Eight pivots carry the door gear of each furnace, so this small part is needed 12,000 times a year. It screws on a fixed M5 stud and forms the bearing for a swinging steel arm.

All sizes run outward from the sheet that the stud stands in:

- The stud has a plain neck at its root, up to 1 mm long. On the door it ends at 6 mm. On the wall it ends at 10.5 mm, and a 2.5 mm lock nut follows yours.
- A wave washer, 8.4 x 16 mm, lies on the sheet. It must be held at 0.7 mm, where it presses with 25 N and brakes the door.
- The stainless arm comes next, 3 mm thick with an 8 mm hole. It swings 62.5°.
- On the door, the nut passes a housing post that stands at 7.5 mm. The pivots on the wall lie well behind that post.

The worst pivot carries the spring, the door's weight, the user's pull and its tilting effect: 86 + 27 + 25 + 41 = about 180 N. It runs warm, without grease. Tightening must not clamp the arm.

The nut has to be tight while the arm stays free, so its journal stands on the sheet and carries the clamping force. The journal is 3.7 mm long: 3 for the arm and 0.7 for the washer. However hard the nut is tightened, the washer keeps its height and its 25 N.

The journal's diameter of 7.95 mm leaves 0.05 mm of play in the arm. The pressure is 180 / (7.95 x 3) = 7.5 MPa, which is low for phosphor bronze. Bronze also runs dry against stainless steel, where a stainless journal could gall.

The head is a 13 mm hexagon, 2.3 mm thick, and overlaps the hole's edge by 2.5 mm at its flats. The whole nut is 6 mm long. It uses the door stud's full length and clears the post by 1.5 mm.

I turn it from hexagonal bar, so the flats need no milling. At the sheet end the M5 thread opens to 5.2 mm for 1 mm, to take the stud's plain neck. A 0.3 mm chamfer leads the journal into the arm.

CAD program (build123d, mm):

```python
"""Pivot nut. Tightens on the sheet; the link turns on its journal. On the hot wall a lock nut secures it, on the door thread locker."""

from build123d import *

LINK_T = 3
JOURNAL = 8
WAVE_GAP = 0.7
PIVOT_HEX, PIVOT_HEAD, PIVOT_LEAD, STUD_RELIEF = 13, 2.3, 0.3, (5.2, 1)  # the relief takes a stud's plain neck
UP = (Align.CENTER, Align.CENTER, Align.MIN)
CUT = Mode.SUBTRACT


def stud_relief():
    Cylinder(STUD_RELIEF[0] / 2, STUD_RELIEF[1], align=UP, mode=CUT)


with BuildPart() as nut:
    Cylinder(JOURNAL / 2 - 0.025, WAVE_GAP + LINK_T, align=UP)
    chamfer(nut.edges().sort_by(Axis.Z)[0], PIVOT_LEAD)
    with BuildSketch(Plane.XY.offset(WAVE_GAP + LINK_T)):
        RegularPolygon(PIVOT_HEX / 2, 6, major_radius=False)
    extrude(amount=PIVOT_HEAD)
    Hole(2.5)
    stud_relief()

result = nut.part
```
